Lid wanted for the rear hood of a pallet truck. The hood's folded wall, 2 mm sheet, is ready; the lid is welded onto its upper edge and closes it.

Measure from the steering column's axis, behind and out to each side. The wall runs from 350 out, 20.5 behind, straight to 42 behind, then slants to 215 out, 182 behind, and across. Its corners have a 12 mm outer radius.

The column turns through the lid's front edge. A ring of screw heads on it, 62.5 mm in radius, reaches up to the lid's underside. A separate column cover stands above the lid and hides anything nearer the axis than 100 mm.

The lid rests on two frame members with M6 threads, 185 out, 45 and 115 behind. The whole hood pulls off rearward once its screws are out. Hands and tools may rest on it. 300 a year, indoors.

The frame members carry the lid from below, so it can be plain sheet. I use 2 mm DC01, the same gauge as the wall, which makes the corner weld easy. It is laser-cut and stays flat; the wall gives it stiffness.

The outline matches the wall's outside, with the same 12 mm corners, so the edge can be welded and dressed flush.

For the column I cut an arc of 73 mm radius round its axis. It clears the turning screw heads by 10.5 mm and stays well inside the column cover. Because the axis lies in front of the lid's edge, the arc is an open notch, about 140 mm wide. The hood can therefore slide off to the rear without taking the column apart.

Four 7 mm holes take the M6 screws and allow for the welded frame's error.

The part in build123d (millimetres):

```python
"""Hood top. y runs to the rear; the steering column's axis stands at x = 0, y = 260, and the lid's underside is z = 0."""

from build123d import *

SIDES = (1, -1)
FORK_W = 170
FORK_X = (540 - FORK_W) / 2  # the frame members under the lid stand in line with the truck's forks
BODY_BACK = 280
BODY_X = 350
SHEET = 2
FLANK_R = 10
SEAM = 0.5
HOOD = [(BODY_X, BODY_BACK + SEAM), (BODY_X, 302), (215, 442)]
HOOD_SCREW_Y = (305, 375)
STEER_Y = 260
RING_HUB = 132


def both(half):
    """The right half of an outline, followed by its mirror image."""
    return [*half, *[(-x, *rest) for x, *rest in reversed(half)]]


def outline(*corners):
    """A polygon; a third number rounds that corner."""
    with BuildSketch() as flat:
        Polygon(*[c[:2] for c in corners], align=None)
        for x, y, *radius in corners:
            if radius:
                fillet(flat.vertices().sort_by_distance((x, y, 0))[0], radius[0])
    return flat.sketch


def cut_holes(d, points):
    """Round holes in the open sketch."""
    with Locations(*[tuple(p) for p in points]):
        Circle(d / 2, mode=Mode.SUBTRACT)


AXIS = (0, STEER_Y)
HOOD_SCREWS = [(s * FORK_X, y) for s in SIDES for y in HOOD_SCREW_Y]

with BuildPart() as top:
    with BuildSketch():
        add(outline(*both([HOOD[0], *[(*p, FLANK_R + SHEET) for p in HOOD[1:]]])))
        cut_holes(RING_HUB + 14, [AXIS])
        cut_holes(7, HOOD_SCREWS)
    extrude(amount=SHEET)

result = top.part
```
